- Keeps a light countertop card reader from tipping when it is tapped, and anchors its neck.
- At least 160 g, as low as possible, at low cost.
- Datum: centre of the part, y to the rear, mm.
- Room: a round plastic cover, 90 across inside. The underside must be flat, as a rubber disc is stuck to it.
- Neck: a 4 mm flange on the top face, held by M3 x 8 screws with 0.5 mm washers at (±25, 2) and (±25, 28). A hand on the reader puts 7.8 N m into this joint.
- Cover: its bosses stand on the top face at (±35, ±14). Countersunk 3 mm screws, heads 6 across, enter from below.
- Indoors, with damp cleaning.
- 20,000 a year.

Plain steel plate is the cheapest way to put 160 g into a 90 mm circle. A disc of S235, 86 mm across and 4 mm thick, weighs about 180 g; at 3 mm it would be only about 135 g. The 2 mm left all round lets it drop into the cover freely.

The thickness also suits the neck's screws. After washer and flange, 3.5 mm of thread is left, which ends 0.5 mm short of the underside. The rows are 26 mm apart, so 7.8 N m pulls about 150 N on each screw (7.8 N m / 26 mm / 2).

The disc is blanked. Its holes are narrower than the plate is thick, too slender for punches, so they are drilled in a jig: four tapped M3, and four of 3.4 mm countersunk to 6.4 mm so that the heads sit 0.2 mm inside the underside, clear of the rubber. Tumbling takes off the burrs, and zinc plating guards against damp.

CAD program (OpenSCAD, mm):

```openscad
// Ballast. Flush with the cover's rim. The neck is bolted to it, so that a push on the reader goes through steel to the counter.

$fn = 96;

BALLAST_D = 86;
BALLAST_T = 4;
FLANGE_Y = 15;
NECK_SCREWS = [for (y = [13, -13], x = [-25, 25]) [x, FLANGE_Y + y]];
NECK_THREAD = 3;
COVER_SCREWS = [for (y = [14, -14], x = [-35, 35]) [x, y]];
COVER_HOLE = 3.4;
COUNTERSINK = 6.4;

eps = 0.01;

// Through hole with a 90 degree countersink at z = 0
module cover_hole() {
    translate([0, 0, -eps])
        cylinder(d = COVER_HOLE, h = BALLAST_T + 2 * eps);
    translate([0, 0, -eps])
        cylinder(r1 = COUNTERSINK / 2 + eps, r2 = 0, h = COUNTERSINK / 2 + eps);
}

module ballast() {
    difference() {
        linear_extrude(BALLAST_T)
            difference() {
                circle(d = BALLAST_D, $fn = 256);
                for (p = NECK_SCREWS)
                    translate(p) circle(d = NECK_THREAD);
            }
        for (p = COVER_SCREWS)
            translate(p) cover_hole();
    }
}

ballast();
```
